This part ties together the top of a rover's axle module and carries its electrical boxes. Positions are (along, across) in mm from the axle's middle; heights start at the rail tops.

- Below: two rails, 40 wide, centred at ±90 across, from -150 to 235 along.
- Above: two welded 30 mm square legs at (0, ±90).
- M4 fixings: console at the rover's rear, or shelf on spacers at its front (-220 and -120, ±123); supply cover (50 and 116, ±164); electrical units (74, ±45 and ±135).
- A 5 kg electronics box bears against an upright face at 150 along. Its M4 screws are at ±60 and ±185 across, 26 high.
- Cable grommets for 32 mm holes: (64, 0), and at the rover's front (-122, 0). At the rear that second hole clears the console's own grommet, 28 mm across.
- Four M5 screw heads project below the console at (-210 and -170, ±45).
- The same part serves both ends of the rover; 20 a year.

One folded sheet can be both floor and upright mounting face, which saves a welded bracket. I choose 4 mm S235, laser-cut and bent. It welds readily to the rails, and an M4 thread gets nearly six turns in it, so the boxes need no loose nuts underneath.

The lip is 52 mm high, with its four threads at half height. The plate is 270 mm wide at the console, enough for screws at ±123. From 22 mm onward it widens to 400 mm, because the supply cover and the electronics box are fixed farther out.

An 84 × 110 mm opening under the console clears the four M5 heads. A second opening of that size lies nearer the axle. Both stay between the rails, so the plate's weld lines are uninterrupted. There are two 32 mm cable holes, and a 6 mm vent under each leg. A hole in the plate alone would end blind on the rail's top wall, and the capped leg would stay sealed. So once the plate is welded to the rails, and before the legs are welded on, each vent guides a 6 mm drill on through that 2 mm wall. The leg then vents into the rail, which is open at its -150 end. Threads are cut after bending.

The model, in CadQuery:

```python
"""Top plate."""

import cadquery as cq

PLATE = 4
RAIL_Y = 90
WAY_D = 32
VENT_D = 6
NOSE_U = 235
UPPER_TOP = 410
TOP_U, TOP_W, TOP_EAR_U, TOP_EAR_W, TOP_LIP = -250, 270, 22, 400, 52
NOSE_DEPTH = 85
BACK_U = NOSE_U - NOSE_DEPTH
BACK_SCREW_Y, BACK_SCREW_Z = (-185, -60, 60, 185), 436
LIP_TAPS = [(y, BACK_SCREW_Z - UPPER_TOP) for y in BACK_SCREW_Y]
SUPPLY_U = 83
SUPPLY_W = 300
SUPPLY_SCREWS = [(u, y * (SUPPLY_W / 2 + 14)) for u in (-33, 33) for y in (-1, 1)]
UNIT_U, UNIT_Y, UNIT_PITCH = 74, 90, 90  # converter and terminal block
CONSOLE_U = -170
CONSOLE_FEET = [(u, y) for u in (-50, 50) for y in (-123, 123)]
CONSOLE_WAY = (48, 0)


def about_x(half):
    """A whole outline from its half at +y."""
    return half + [(x, -y) for x, y in reversed(half)]


def top_plate_taps():
    """M4 holes in the top plate, for the console or the shelf, the supply cover and the two units under it."""
    return ([(CONSOLE_U + u, y) for u, y in CONSOLE_FEET] + [(SUPPLY_U + u, y) for u, y in SUPPLY_SCREWS]
            + [(UNIT_U, s * UNIT_Y + k * UNIT_PITCH / 2) for s in (-1, 1) for k in (-1, 1)])


def make_top_plate():
    """Its turned-up lip carries the electronics box."""
    sheet = (
        cq.Workplane("XZ")
        .polyline([(TOP_U, 0), (BACK_U, 0), (BACK_U, TOP_LIP),
                   (BACK_U - PLATE, TOP_LIP), (BACK_U - PLATE, PLATE), (TOP_U, PLATE)])
        .close()
        .extrude(TOP_EAR_W / 2, both=True)
        .edges("|Y").edges(cq.selectors.NearestToPointSelector((BACK_U, 0, 0))).fillet(2 * PLATE)
        .edges("|Y").edges(cq.selectors.NearestToPointSelector((BACK_U - PLATE, 0, PLATE))).fillet(PLATE)
    )
    outline = (
        cq.Workplane("XY")
        .polyline(about_x([(TOP_U, TOP_W / 2), (TOP_EAR_U, TOP_W / 2),
                           (TOP_EAR_U, TOP_EAR_W / 2), (BACK_U + 1, TOP_EAR_W / 2)]))
        .close()
        .extrude(TOP_LIP)
        .edges("|Z and (not >X)").fillet(8)
    )
    windows = (
        cq.Workplane("XY")
        .pushPoints([(-190, 0), (-36, 0)])
        .box(84, 110, PLATE, centered=(True, True, False))
        .edges("|Z").fillet(12)
    )
    top = cq.Workplane("XY", origin=(0, 0, PLATE))
    back = cq.Workplane("YZ", origin=(BACK_U, 0, 0))
    return (
        sheet.intersect(outline)
        .copyWorkplane(top).pushPoints(top_plate_taps()).hole(4)
        .copyWorkplane(back).pushPoints(LIP_TAPS).hole(4, PLATE)
        .copyWorkplane(top).pushPoints([(CONSOLE_U + CONSOLE_WAY[0], 0), (UNIT_U - 10, 0)]).hole(WAY_D)
        # drilled on through the rails' top walls before the legs are welded on
        .copyWorkplane(top).pushPoints([(0, s * RAIL_Y) for s in (-1, 1)]).hole(VENT_D)
        .cut(windows)
    )


result = make_top_plate()
```
